- Ties two floor pedestals together, holding their axes 600 mm apart to within 0.2 mm, and bonds them electrically. It does not carry the floor panel.
- Datum: each pedestal's axis, and the top face of the arm pointing at the other pedestal.
- The arm is 17.2 mm wide and 8 mm deep and ends 59 mm from the axis. It has a tapped M5 hole 50 mm out. Two gussets under it, no wider than the arm, slope down to the pedestal at 33 degrees.
- The pedestal's body reaches 36.5 mm from its axis.
- Panel ribs pass 15 mm above the arm's top face.
- It must go on and come off from above with the pedestals fixed.
- A fitter may step on the middle: 1 kN.
- Dry moving air; 240,000 a year.

It has to drop over an arm at each end, yet resist a footstep between them. A closed tube opened underneath at its ends does both. I choose extruded 6063-T6, 22 x 25 mm with 2 mm walls. The 18 mm inside leaves 0.4 mm on each side of the arm.

- **Strength:** 1,000 x 500 / 4 / 1,180 mm³ = 106 MPa, against 214 yield.
- **Length:** 526 mm, which leaves 0.5 mm to the pedestal at each end.
- **Openings:** the bottom is cut away for 24 mm, 2 mm past the arm's tip, so the tube passes over arm and gussets.
- **Holes:** 5.2 mm, 500 mm apart. An M5 screw's thread can be as thin as 4.83 mm, so each end can shift 0.19 mm and the pitch 0.37, against the 0.2 allowed. The holes alone don't hold it: the fitter must set the axes 600 mm apart with a gauge while tightening the screws.

The tube is sawn, then both ends are milled and drilled in one set-up, so the hole pitch comes from the machine. It stays bare, because a coating would insulate it from the pedestals.

CAD program (FreeCAD, mm):

```python
"""Stringer. It lies along x, with its origin in the middle of its top face."""

import FreeCAD as App
import Part
from FreeCAD import Vector

GRID = 600  # EN 12825 floor module
SCREW_AT = 50
STRINGER_W, STRINGER_H, STRINGER_R, STRINGER_L = 22, 25, 0.5, 526
STRINGER_T = 2
RELIEF_L, RELIEF_H = 24, 3
SCREW_HOLE = 5.2  # a close fit on M5; a gauge sets the pedestals' pitch while the screws are tightened

bore = Part.makeBox(
    STRINGER_L,
    STRINGER_W - 2 * STRINGER_T,
    STRINGER_H - 2 * STRINGER_T,
    Vector(-STRINGER_L / 2, -STRINGER_W / 2 + STRINGER_T, -STRINGER_H + STRINGER_T),
)
reliefs = [
    Part.makeBox(
        RELIEF_L,
        STRINGER_W,  # open underneath, to drop over an arm
        RELIEF_H,
        Vector(x, -STRINGER_W / 2, -STRINGER_H),
    )
    for x in (-STRINGER_L / 2, STRINGER_L / 2 - RELIEF_L)
]
holes = [
    Part.makeCylinder(SCREW_HOLE / 2, STRINGER_T, Vector(x, 0, -STRINGER_T))
    for x in (-GRID / 2 + SCREW_AT, GRID / 2 - SCREW_AT)
]

stringer = Part.makeBox(
    STRINGER_L, STRINGER_W, STRINGER_H, Vector(-STRINGER_L / 2, -STRINGER_W / 2, -STRINGER_H)
)
long_edges = [e for e in stringer.Edges if e.BoundBox.XLength > STRINGER_L / 2]
stringer = stringer.makeFillet(STRINGER_R, long_edges)
for tool in [bore] + reliefs + holes:
    stringer = stringer.cut(tool)

result = stringer.removeSplitter()
Part.show(result)
```
